- Carries a toy robot's card shell, about 20 g, over its batteries. The shell must come off in one piece, and only with a tool.
- Datum: centre of an M3 nut in the back face of an upright post. The post is 20 mm wide and ends 4.5 mm above the nut.
- Two hexagon spacers, 4 mm across flats, stand behind the post, 15.2 mm to each side and 2.5 mm below the nut. They may be turned to any angle. A circuit board starts 4 mm behind the post, with a notch opposite the nut.
- The shell's underside is 8 mm above the nut. Its front panel covers 43.2 to 56.9 mm ahead of the post's back, and its rear panel everything behind that. Inside, the shell is 41.8 mm wide.
- The shell's weight acts about 20 mm ahead of the post.
- 200 a year.

This is a shelf held at one end: 1 mm 5052 aluminium, laser-cut, with a tongue bent down. The top is 6.5 mm above the nut, which leaves 1.5 mm for thick foam tape under the card.

The tongue drops in behind the post until its shoulders rest on the two spacers. Below the shoulders it is 25.4 mm wide, so it fits between the spacers and cannot turn far. Its lower corners are cut back 2 mm as a lead-in. One M3 screw holds it. A spacer may show a flat or a corner, which changes the height by 0.3 mm, so the screw passes an upright slot, 3.4 × 4.4 mm.

The shelf is 20 mm wide and reaches 54.7 mm ahead. Two windows lighten it and leave solid bands of 11.5 and 12.2 mm, one under each card panel, for 11 mm wide tape. Beside a window 7 mm of metal remains. The shell stresses it by about 0.2 N × 15 mm/1.17 mm³ = 2.6 MPa.

CAD program (CadQuery, mm):

```python
"""Roof. The shell is stuck on it. Its tongue drops in behind the post until its shoulders lie on the upper standoffs, and one screw through it holds the shell on.
With that screw out, the shell lifts off the cells: a toy's battery cover takes a tool. Origin on top, over the post's back."""

import cadquery as cq

SHEET_T, SHEET_R = 1, 1  # aluminium of the trunk
FRAME_CORNER = 1.5
BAR_W = 37
M3_HOLE_D = 3.4
BOARD_Z = 81.5
BOARD_NUT_AF = 4
BOARD_SCREW_ROWS = (-6, 15.5)
BOARD_NOTCH_Y = 18
ROOF_Z, ROOF_L, ROOF_W, ROOF_BAR, ROOF_RIM = 106, 54.7, 20, 5, 3.5
ROOF_WINDOWS, ROOF_WINDOW_L = (-11.5, -36), 13
ROOF_TONGUE_W, ROOF_TONGUE_END, ROOF_LEAD_IN = 25.4, 4.5, 2  # between the upper standoffs; it ends this far below its screw
ROOF_SCREW_Z = BOARD_Z + BOARD_NOTCH_Y
ROOF_SLOT_L = 4.4  # upright, for its screw: the standoffs under the shoulders may show a flat or a corner
WINDOW_CORNER = 3

screw, shoulder = ROOF_SCREW_Z - ROOF_Z, BOARD_Z + BOARD_SCREW_ROWS[1] + BOARD_NUT_AF / 2 - ROOF_Z
toe = screw - ROOF_TONGUE_END

roof = (
    cq.Workplane("YZ")
    .moveTo(SHEET_T, toe)
    .lineTo(SHEET_T, -SHEET_T - SHEET_R)
    .tangentArcPoint((-SHEET_R, 0), relative=False)
    .lineTo(-ROOF_L, 0)
    .lineTo(-ROOF_L, -SHEET_T)
    .lineTo(-SHEET_R, -SHEET_T)
    .tangentArcPoint((0, -SHEET_T - SHEET_R), relative=False)
    .lineTo(0, toe)
    .close()
    .extrude(BAR_W / 2, both=True)
)

half = [(ROOF_W / 2, -ROOF_L), (ROOF_W / 2, -ROOF_BAR), (BAR_W / 2, -ROOF_BAR), (BAR_W / 2, SHEET_T)]
plan = (
    cq.Workplane("XY")
    .polyline(half + [(-x, y) for x, y in half[::-1]])
    .close()
    .extrude(toe)
    .edges("|Z")
    .edges("not >Y")
    .fillet(FRAME_CORNER)
)
windows = (
    cq.Workplane("XY")
    .pushPoints([(0, y) for y in ROOF_WINDOWS])
    .rect(ROOF_W - 2 * ROOF_RIM, ROOF_WINDOW_L)
    .extrude(toe)
    .edges("|Z")
    .fillet(WINDOW_CORNER)
)
roof = roof.intersect(plan.cut(windows))

edge = ROOF_TONGUE_W / 2
notch = (
    cq.Workplane("XZ")
    .polyline([(edge - ROOF_LEAD_IN, toe), (BAR_W / 2, toe), (BAR_W / 2, shoulder), (edge, shoulder), (edge, toe + ROOF_LEAD_IN)])
    .close()
    .extrude(-SHEET_T)
)
slot = cq.Workplane("XZ").center(0, screw).slot2D(ROOF_SLOT_L, M3_HOLE_D, 90).extrude(-SHEET_T)

result = roof.cut(notch).cut(notch.mirror("YZ")).cut(slot)
```
